- Clamps the swivel joint of a torch arm by hand and carries the folding lever that tightens it.
- Heights from the upper face of the joint's washer.
- Below: washer 2.5 thick, bore 8.4; then a boss 21 deep, bored 8.1 in its upper 9 mm and 24 below; then an arm block with an M8 thread 12 deep.
- Lever: its 11 mm round end is forked with a 3.2 mm slot and holds a pressed-in 3 mm pin, on which it folds. Its 14 mm ball is centred 48 mm from the pin. At rest it droops 10° and must stay above the washer.
- A 25 mm column stands 40 mm from the axis, so the lever folds up to pass it.
- Hand force 150 N at the ball.
- One per machine, 1,000 a year.

The hand gives 150 × 48 = 7.2 N m, and all of it enters through the lever's fork. So the head ends in a flat tongue, 3 thick and 11 wide, which fills the slot with 0.2 mm of play. Torsion in it is 7,200 / (0.277 × 11 × 3²) = 262 MPa. Mild steel would twist; quenched and tempered 42CrMo4 holds. In the thread the same torque gives roughly 4.5 kN, or 123 MPa.

The pin's hole, 3.1 mm for a free fold, is 17 mm up. The drooping ball then hangs 8.3 mm lower and clears the washer's face by 1.7. That makes the head 21 high.

Under the head the bolt is 35 long: 23.5 through washer and boss, and 11.5 into the arm block's thread. The first 20 mm are plain and guide the joint in its 8.1 bore. The bolt is turned from bar; tongue and hole are milled, and it is zinc plated.

The part in OpenSCAD (millimetres):

```openscad
// Swivel bolt. Its tall head ends in a tongue for the lever.

$fn = 96;

PITCH = 1.25;
SWIVEL_HEAD_D = 11;
SWIVEL_HEAD_H = 21;
SWIVEL_BOLT_L = 35;
SWIVEL_M = 8;
TONGUE_T = 3;
TONGUE_ROOT = 9;
TONGUE_EDGE = 1.5;
LEVER_PIVOT = 17;
LEVER_HOLE = 3.1;

// The corners of a screw's half section below its head.
function shank(m, length) = [
    [0, -length],
    [m / 2 - 0.6 * PITCH, -length],
    [m / 2, 0.6 * PITCH - length],
    [m / 2, 0]
];

r = SWIVEL_HEAD_D / 2;

module blank() {
    rotate_extrude()
        polygon(concat(shank(SWIVEL_M, SWIVEL_BOLT_L), [
            [r, 0],
            [r, SWIVEL_HEAD_H - TONGUE_EDGE],
            [r - TONGUE_EDGE, SWIVEL_HEAD_H],
            [0, SWIVEL_HEAD_H]
        ]));
}

difference() {
    blank();

    // Flats on both sides of the tongue
    for (side = [0, 1])
        mirror([0, side, 0])
            translate([-SWIVEL_HEAD_D, TONGUE_T / 2, TONGUE_ROOT])
                cube([2 * SWIVEL_HEAD_D, SWIVEL_HEAD_D, SWIVEL_HEAD_H]);

    // Lever pivot hole
    translate([0, 0, LEVER_PIVOT])
        rotate([90, 0, 0])
            cylinder(d = LEVER_HOLE, h = SWIVEL_HEAD_D, center = true);
}
```
